- Clamps the outer ring of a ball bearing in a motor's end bracket, so that the shaft cannot creep along. Clamping force: 1 kN.
- Datum: front face of that ring, z forward.
- Ring: 28 outside, 22.9 inside, edge chamfer 0.3. Its width varies, and the clamp must bear on it every time. The inner ring, 17.1 across, turns and must stay free.
- Three M2.5 screws come from behind at radius 20.3, at 30, 150 and 270°, and end at z = 2.5. The bracket's pads there lie at z = -0.4.
- A boss 8.4 wide stands 16.8 from the axis at 90°.
- Potted windings begin at z = 3.8.
- 20,000 a year, in a closed, dry space.

The screws end only 2.5 mm in front of the ring, which leaves no depth for loose nuts, so the plate itself has to be the nut. I blank it from 2.5 mm normalised C45 strip and tap its three holes, which use the full reach of the screws.

It is flat. Resting on the ring, it hangs 0.4 mm clear of the bracket's pads, so a narrow ring is still clamped. The 24 mm bore clears the turning ring and leaves most of the outer ring's face to press on.

The disc is 33 mm across, just inside the boss, with a lobe 7.2 wide out to each screw. A third of the clamping force, 333 N, acts 3.8 mm beyond the disc's edge: 333 x 3.8 / (7.2 x 2.5² / 6) = 169 MPa at the lobe's root. The disc is bent harder midway between two lobes, where it is only 4.5 mm wide. The bearing's ring holds it up out to radius 13.7, 6.6 mm short of the screws: 333 x 6.6 / (2 x sin 60°) = 1,269 N mm, and 1,269 / (4.5 x 2.5² / 6) = 271 MPa. Normalised C45 yields at 340 MPa, so it bears both. The corners beside the lobes are rounded by 2 mm. Zinc plating keeps rust away from the bearing.

The model, in build123d:

```python
"""Bearing retainer. It bears on the outer ring alone, and clamps it with 1 kN when the screws are set at 0.2 N m."""

import math
from build123d import *

M25 = (2.5, 0.45)
SHOULDER_D = 24
SCREW_R = 20.3                  # the circle of the three screws
RETAINER_ANGLES = (30, 150, 270)
RETAINER_T, RETAINER_D, RETAINER_LOBE_R = 2.5, 33, 3.6


def polar(radius, angle):
    return radius * math.cos(math.radians(angle)), radius * math.sin(math.radians(angle))


with BuildPart() as retainer:
    with BuildSketch() as outline:
        Circle(RETAINER_D / 2)
        with Locations(*[Location(polar(SCREW_R - 3, a), a) for a in RETAINER_ANGLES]):
            SlotCenterToCenter(6, 2 * RETAINER_LOBE_R)
        fillet(outline.vertices().filter_by(lambda v: abs(math.hypot(v.X, v.Y) - RETAINER_D / 2) < 0.01 and abs(v.Y) > 0.01), 2)
    extrude(amount=RETAINER_T)
    Hole(SHOULDER_D / 2)
    with Locations(*[polar(SCREW_R, a) for a in RETAINER_ANGLES]):
        Hole(M25[0] / 2)

result = retainer.part
```
